Cleaning staff reach a sweeper's roller through an opening in the left flank. Design its cover. Coordinates (y,z) are from the floor under the wheel axle, y toward the tail.

- The opening's corners: (−335,158), (−294,305), (−140,329), (−101,48), (−232,48), (−272,152).
- The outer face continues the curved flank, which stands between 33 mm (upper front) and 58 mm (lower rear) outside the steel frame.
- The frame offers two M5 threads at (−300,184) and (−172,296). Nothing else supports the cover.
- It comes off straight sideways with a 3 mm hex key, every few weeks.
- Knocks from pallets and feet; colour to match; 2,000 a year.

The frame lies far behind the skin, so the cover has to reach it. At each of the three screws the outer face is drawn in as a round well, 42 to 50 mm deep, whose 3.5 mm floor stands on the frame. The screws stay short, at M5 × 10, and clamp plastic on steel, so tightening them cannot bend the skin.

The cover is injection moulded in coloured ABS with a 3.5 mm wall, which thins to 2.9 mm round the wells. One shot gives the curved face, its ribs and all three wells. The wells start 11 mm wide, enough for the 9.5 mm screw head, and open outward by 1° a side, so they leave the mould in the same direction as the skin.

The edge runs 1 mm inside the opening's outline, with corners rounded up to 29 mm. There are no hooks or hinges, so the cover lifts straight off and leaves the whole opening free.

Knocks call for a third screw and for ribs. On the frame's two threads alone, the lower rear corner would lie some 230 mm from the line through the screws, with nothing behind it. Along that line the skin is 253 mm wide. Even if all of it shared the load, a push of only 90 N at the corner would give 90 × 230 / (253 × 3.5² / 6) = 40 MPa, about the yield of ABS. In fact the load would gather at the two wells, where the skin would yield sooner, and a kick is several times harder. So the cover has a third well and screw at (−232,95). The frame's designer is asked for a new M5 thread there, through the frame's leg, which is 34 mm wide at that height and carries the well's 17 mm foot. A grid of ribs covers the inside, about 2 mm thick, 15 mm deep and 20 mm apart; much deeper ones would buckle. The ribs taper by 0.5° a side to leave the mould, and their roots stay within about two thirds of the wall, so that they hardly show outside. They run along and square to the line between the third well and the upper one. The corner lies 140 mm from that line, where the skin is 265 mm wide and the ribs raise its section modulus from 2.0 to 8.7 mm³ per mm of width. Reckoned in the same way, it yields at 40 × 265 × 8.7 / 140 = 660 N. As the load still gathers at the wells, a sample milled from ABS must stand a kick before the mould is cut.

The model, in build123d:

```python
"""Left door."""

import math
from functools import cache
from build123d import *

CUT = Mode.SUBTRACT
KEEP = Mode.INTERSECT
WALL, SEAM, DRAFT = 3.5, 1, 1
HULL = [(0, 295, 4800, -585, 62, 314), (150, 295, 4800, -597, 62, 314), (256, 290, 3200, -610, 48, 314), (378, 283, 1800, -604, 32, 314),
        (492, 266, 1650, -589, 45, 306), (514, 262.5, 1640, -577, 52, 304), (660, 235, 1750, -556, 52, 274)]
NOSE_R, TAIL_FLANK_R, TAIL_R = 600, 2500, 105
CHIN = [(-680, 169), (-525, 169), (-335, 158)]  # lower edge of the nose: y, z
DOOR = [CHIN[-1], (-294, 305, 30), (-140, 329, 22), (-101, 48), (-232, 48, 6), (-272, 152, 6)]
DOOR_SCREWS = [(-300, 184), (-172, 296), (-232, 95)]  # the third is in the frame's leg
RIB_T, RIB_DEPTH, RIB_PITCH, RIB_DRAFT = 1.4, 15, 20, 0.5  # thickness in the plane of the frame's face; they widen to some 2 near the skin
FRAME_X = 231
FRAME_T = 5
FRAME_OUT = FRAME_X + FRAME_T


def tan(degrees):
    return math.tan(math.radians(degrees))


def rectangle(u, v, width, height, r=0):
    return [(u + a * width / 2, v + b * height / 2, r) for a, b in ((-1, -1), (1, -1), (1, 1), (-1, 1))]


def contour(points, grow=0):
    """A wire through corners (u, v) or (u, v, radius), moved outward by grow."""
    corners = [Vector(p[0], p[1]) for p in points]
    turn = math.copysign(1, sum(a.cross(b).Z for a, b in zip(corners, corners[1:] + corners[:1])))
    runs = []
    for k, p in enumerate(points):
        come, go = (corners[k] - corners[k - 1]).normalized(), (corners[(k + 1) % len(points)] - corners[k]).normalized()
        corner = corners[k] + Vector(come.Y + go.Y, -come.X - go.X) * (turn * grow / (1 + come.dot(go)))
        if len(p) < 3 or not p[2]:
            runs.append((corner, None, corner))
            continue
        r = max(p[2] + grow * turn * math.copysign(1, come.cross(go).Z), 0.3)
        half = math.acos(come.dot(go)) / 2
        runs.append((corner - come * r * math.tan(half), corner + (go - come).normalized() * r * (1 / math.cos(half) - 1), corner + go * r * math.tan(half)))
    edges = []
    for (start, middle, end), following in zip(runs, runs[1:] + runs[:1]):
        edges += [Edge.make_three_point_arc(start, middle, end)] if middle else []
        edges += [Edge.make_line(end, following[0])] if (following[0] - end).length > 1e-4 else []
    return Wire(edges)


def shape(plane, points, grow=0):
    return plane * Face(contour(points, grow))


def prism(plane, points, start, end, grow=0, draft=0):
    """The outline from start to end along the plane's normal; it widens toward end by draft."""
    if not draft:
        return Solid.extrude(shape(plane.offset(start), points, grow), plane.z_dir * (end - start))
    return Solid.make_loft([plane.offset(start) * contour(points, grow), plane.offset(end) * contour(points, grow + abs(end - start) * tan(draft))], ruled=True)


def peg(plane, at, d, start, end, draft=0):
    """A round bar, d across at start, which widens toward end by draft."""
    seat = Plane(plane.from_local_coords((at[0], at[1], start)), plane.x_dir, plane.z_dir * math.copysign(1, end - start))
    length = abs(end - start)
    return Solid.make_cone(d / 2, d / 2 + length * tan(draft), length, seat) if draft else Solid.make_cylinder(d / 2, length, seat)


def drill(plane, places, d, start=-1, end=30):
    add([peg(plane, at, d, start, end) for at in places], mode=CUT)


SIDE = Plane.YZ


def hull_plan(z, half, flank_r, nose, corner_r, tail, t):
    flank, front, back = Vector(half - flank_r, 0, z), Vector(0, nose + NOSE_R, z), Vector(half - TAIL_FLANK_R, 0, z)
    a, b, apart = flank_r - corner_r, NOSE_R - corner_r, (front - flank).length
    along, way = (a * a - b * b + apart * apart) / (2 * apart), (front - flank).normalized()
    corner = flank + way * along + Vector(way.Y, -way.X) * math.sqrt(a * a - along * along)
    rear = Vector(back.X + math.sqrt((TAIL_FLANK_R - TAIL_R) ** 2 - (tail - TAIL_R) ** 2), tail - TAIL_R, z)
    ways = [(corner - front).normalized(), (corner - flank).normalized(), Vector(1, 0), (rear - back).normalized(), Vector(0, 1)]
    arcs = [[centre + w * (r - t) for w in (p, (p + q).normalized(), q)]
            for centre, r, p, q in zip((corner, flank, back, rear), (corner_r, flank_r, TAIL_FLANK_R, TAIL_R), ways, ways[1:])]
    other = [[Vector(-p.X, p.Y, z) for p in reversed(arc)] for arc in reversed(arcs)]
    return Wire([*(Edge.make_three_point_arc(*arc) for arc in arcs), Edge.make_line(arcs[-1][-1], other[0][0]),
                 *(Edge.make_three_point_arc(*arc) for arc in other), Edge.make_three_point_arc(other[-1][-1], (0, nose + t, z), arcs[0][0])])


@cache
def hull(t, first=0):
    return Solid.make_loft([hull_plan(*level, t) for level in HULL[first:]], ruled=True)


@cache
def door_form(t):
    with BuildPart() as form:
        add(hull(t))
        add([peg(SIDE, at, 11 + 2 * t * 0.8, FRAME_OUT + WALL - t, 300, DRAFT) for at in DOOR_SCREWS], mode=CUT)
    return form.part


@cache
def door_core():
    """Hollows the door, and leaves a grid of ribs. They lie along and square to the line from the third well to the upper one, about which a kick at the lower rear corner bends the skin."""
    (y, z), (upper_y, upper_z) = DOOR_SCREWS[2], DOOR_SCREWS[1]
    grid = Plane((FRAME_OUT, y, z), (0, upper_y - y, upper_z - z), (1, 0, 0))
    # set off by 5, the ribs run into the wells and leave no thin slots beside them
    outlines = [rectangle(5 + k * RIB_PITCH, -10, RIB_T, 280) for k in range(-2, 12)]
    outlines += [rectangle(100, 5 + k * RIB_PITCH, 310, RIB_T) for k in range(-6, 6)]
    with BuildPart() as ribs:
        add([prism(grid, outline, 0, 64, 0, RIB_DRAFT) for outline in outlines])
        add(hull(WALL + RIB_DEPTH), mode=CUT)
    with BuildPart() as core:
        add(door_form(WALL))
        add(ribs.part, mode=CUT)
    return core.part


@cache
def make_left_door():
    with BuildPart() as door:
        add(door_form(0))
        add(door_core(), mode=CUT)
        add(prism(SIDE, DOOR, 200, 320, -SEAM), mode=KEEP)
        drill(SIDE, DOOR_SCREWS, 5.5, FRAME_X, 245)
    return door.part


result = make_left_door()
```
